On the front of a display figure's pelvis armour sits a sculpted belt that carries a separate buckle; it bears no load, is seen from close by, and 100 are made a year. Taking as datum a point on the middle line of the armour's flat seat, two round hip bosses of 49 diameter are centred 59 to each side and 6 below, a belly plate starts 43 above with a half width of 34 and spreads to 51 at 84 above, and beyond the seat the armour curves back round the hips. The buckle has a flat back up to 69 wide that spans from 10 below to 41 above, and it should stand 30 in front of the seat.

A faceted shape with wings that wrap round the hips would need a mould with several slides. At 100 a year it is printed in nylon powder and painted, and adhesive on the flat seat is enough for a piece without load.

The middle is a tongue that tapers to its foot 78 below the datum. It is at most 64 wide at the seat, so it passes between the hip bosses with 2.5 to spare on each side. The wings rise from it above the bosses and outside the belly plate, to 92 high and about 198 across, and thin to about 4 at their tips.

A flat at 30 takes the buckle. Behind it the belt is hollowed from the seat side, 40 wide and 24 deep, which leaves a wall of 6 and saves powder. A slot 4 high under the buckle and one near each wing's tip break up the surfaces.

The part in build123d (millimetres):

```python
"""Belt. The datum on the armour's seat is at (0, -78, 0); the front faces -y, and z points up."""

from build123d import *

ADD, CUT, KEEP = Mode.ADD, Mode.SUBTRACT, Mode.INTERSECT
LEFT = (1, 0, 0)
BACK = (0, 1, 0)
UP = (0, 0, 1)
ALONG = {"x": LEFT, "y": BACK, "z": UP}
BELT_SEAT = -78
HERE = Location()


def both(half):
    """A whole outline from its half."""
    return half + [(-x, z) for x, z in half[::-1] if x]


def each(places):
    return places if isinstance(places, list) else [places]


def block(x0, x1, y0, y1, z0, z1, mode=ADD, at=HERE):
    with Locations(*(p * Pos((x0 + x1) / 2, (y0 + y1) / 2, (z0 + z1) / 2) for p in each(at))):
        Box(abs(x1 - x0), abs(y1 - y0), abs(z1 - z0), mode=mode)


def plane_of(axis, level):
    """The sketch plane across an axis: (y, z), (x, z) or (x, y)."""
    return {"x": Plane.YZ.offset(level), "y": Plane.XZ.offset(-level), "z": Plane.XY.offset(level)}[axis]


def pad(axis, a, b, outline, mode=ADD, r=0):
    """An outline, with corners of radius r, extruded from a to b."""
    with BuildSketch(plane_of(axis, a)) as sketch:
        area = sum(p[0] * q[1] - p[1] * q[0] for p, q in zip(outline, outline[1:] + outline[:1]))
        Polygon(*(outline if area > 0 else outline[::-1]), align=None)
        if r:
            fillet(sketch.vertices(), r)
    extrude(sketch.sketch, b - a, dir=ALONG[axis], mode=mode)


def faceted(levels, mode=ADD):
    """A body of flat facets through outlines at given heights."""
    add(Solid.make_loft([Wire.make_polygon([(x, y, z) for x, y in outline]) for z, outline in levels], ruled=True), mode=mode)


def bevelled(half, face, seat, flare):
    """The plan of a raised panel: a flat face, and flanks that flare to its seat."""
    return both([(half, face), (half + flare, seat)])


with BuildPart() as belt:
    pad("z", 0, 100, both([(34, -114), (80, -88), (99, -60), (95, -58), (76, -84), (40, -84), (36, BELT_SEAT)]))
    pad("y", -130, -40, both([(0, 14), (36, 14), (52, 24), (92, 42), (100, 92), (76, 88), (37, 41), (0, 41)]), KEEP)
    faceted([(-78, bevelled(16, -88, BELT_SEAT, 4)), (-14, bevelled(28, -112, BELT_SEAT, 4)), (20, bevelled(28, -112, BELT_SEAT, 4))])
    block(-35, 35, -130, -108, -11, 42, CUT)  # seat of the buckle
    block(-20, 20, -102, BELT_SEAT, -20, 30, CUT)
    block(-24, 24, -130, -106, -16, -12, CUT)  # the slot under the buckle
    for sign in (-1, 1):  # and one in each wing's end
        block(sign * 87, sign * 105, -130, -40, 64, 68, CUT)

result = belt.part
```
